Design one station of a stacked reagent manifold. Each station lets one liquid into a common gallery. Datum: the inlet port's axis (x), front edge (y), underside (z), in mm.

- Stations repeat every 24 in x and must be identical; end blocks 15 high close the stack. The wash enters by the left one, which has an O-ring gland round the gallery in its right-hand face; the right one meets the stack with a plain face.
- Gallery passes from station to station at y 23.8, z 3.7.
- Two M3 tie rods run through at y 4.5 and 32.5, z 4.
- Valve: 50 long in y, 6 wide, 12.5 high. Its two ports, in the underside, are 9.8 and 15.8 from its front end; M2 screws at 2.5 and 47.5.
- Inlet tube: 1/4-28 flat-bottom nut from above at y 17.8, port 9 deep, head 8.4 across.
- One M3 screw to the deck at x -2, y 44.
- Acetonitrile, acid, iodine, ammonia; 0.81 bar at most.
- Thin holes: 20 diameters deep at most.
- Ten a year.

The liquids call for PEEK or PPS. I take PPS with 40 % glass, as stiff and cheaper, milled from a block of 24 x 61 x 15 mm.

Everything inside is a straight drilling. The 1.3 mm gallery crosses the full 24 mm, 18 diameters. The inlet port drops through a 1.2 mm hole into a 1.5 mm passage, drilled from the right-hand face. Two 0.8 mm orifices rise from passage and gallery to the valve's ports. The passage needs no plug, because the next block shuts its mouth.

Both openings in that face get a gland 4.1 across and 0.8 deep for a 1 mm O-ring, squeezed by a fifth. The left face stays plain, so any module seals against any other.

The valve sits in a rebate 7.5 mm above the underside. That keeps the orifices under 4 mm long, while the port beside it keeps the full 15 mm for its thread. Between port and rebate 1.8 mm of wall remains.

The part in CadQuery (millimetres):

```python
"""Manifold module. Its valve joins the inlet passage to the gallery, which the wash sweeps from end to end; the next module shuts the passage's mouth."""

import cadquery as cq

PORT_D = 6.35
PORT_CORE = 5.5
PORT_DEPTH = 9
PORT_SEAT = 1.4
VALVE_SCREW_Y = (2.5, 47.5)
VALVE_IN = 9.8
VALVE_OUT = 15.8
STATION = 24
MODULE_W = 61
MANIFOLD_T = 15
MODULE_X, REBATE_X, VALVE_X = (-9.5, 14.5), 5, 10.5  # from the module's inlet port
VALVE_MARGIN, VALVE_SEAT = 8, 7.5  # before a valve's foot, and under it
INLET_Y, GALLERY_Y, PASSAGE_Z = VALVE_MARGIN + VALVE_IN, VALVE_MARGIN + VALVE_OUT, 3.7
PASSAGE_D, GALLERY_D, PORT_HOLE, ORIFICE = 1.5, 1.3, 1.2, 0.8
GLAND_D = 4.1
GLAND_DEPTH = 0.8
ROD_Y = (4.5, 32.5)
ROD_Z = 4
ROD_HOLE = 3.2
MODULE_SCREW = (-2, 44)
MODULE_HOLE = 3.6

MODULE_PORT = (0, INLET_Y)
MODULE_RODS = [(y, ROD_Z) for y in ROD_Y]
MODULE_ORIFICES = [(VALVE_X, INLET_Y), (VALVE_X, GALLERY_Y)]
MODULE_TAPS = [(VALVE_X, VALVE_MARGIN + y) for y in VALVE_SCREW_Y]
PORT_HOLE_DEPTH = MANIFOLD_T - PASSAGE_Z
PASSAGE_L = MODULE_X[1]

top = cq.Workplane("XY", origin=(0, 0, MANIFOLD_T))
seat = cq.Workplane("XY", origin=(0, 0, VALVE_SEAT))
side = cq.Workplane("YZ", origin=(MODULE_X[1], 0, 0))

rebate = cq.Workplane("XY", origin=(REBATE_X, 0, VALVE_SEAT)).box(
    MODULE_X[1] - REBATE_X, MODULE_W, MANIFOLD_T - VALVE_SEAT, centered=False
)

module = (
    cq.Workplane("XY", origin=(MODULE_X[0], 0, 0))
    .box(MODULE_X[1] - MODULE_X[0], MODULE_W, MANIFOLD_T, centered=False)
    .cut(rebate)
)

module = (
    module.copyWorkplane(top)
    .pushPoints([MODULE_PORT])
    .cboreHole(PORT_CORE, PORT_D, PORT_DEPTH - PORT_SEAT, PORT_DEPTH)
    .pushPoints([MODULE_PORT])
    .hole(PORT_HOLE, PORT_HOLE_DEPTH)
    .pushPoints([MODULE_SCREW])
    .hole(MODULE_HOLE, MANIFOLD_T)
)

module = (
    module.copyWorkplane(side)
    .pushPoints([(INLET_Y, PASSAGE_Z)])
    .cboreHole(PASSAGE_D, GLAND_D, GLAND_DEPTH, PASSAGE_L)
    .pushPoints([(GALLERY_Y, PASSAGE_Z)])
    .cboreHole(GALLERY_D, GLAND_D, GLAND_DEPTH, STATION)
    .pushPoints(MODULE_RODS)
    .hole(ROD_HOLE, STATION)
)

module = (
    module.copyWorkplane(seat)
    .pushPoints(MODULE_ORIFICES)
    .hole(ORIFICE, VALVE_SEAT - PASSAGE_Z)
    .pushPoints(MODULE_TAPS)
    .hole(2, VALVE_SEAT)
)

result = module
```
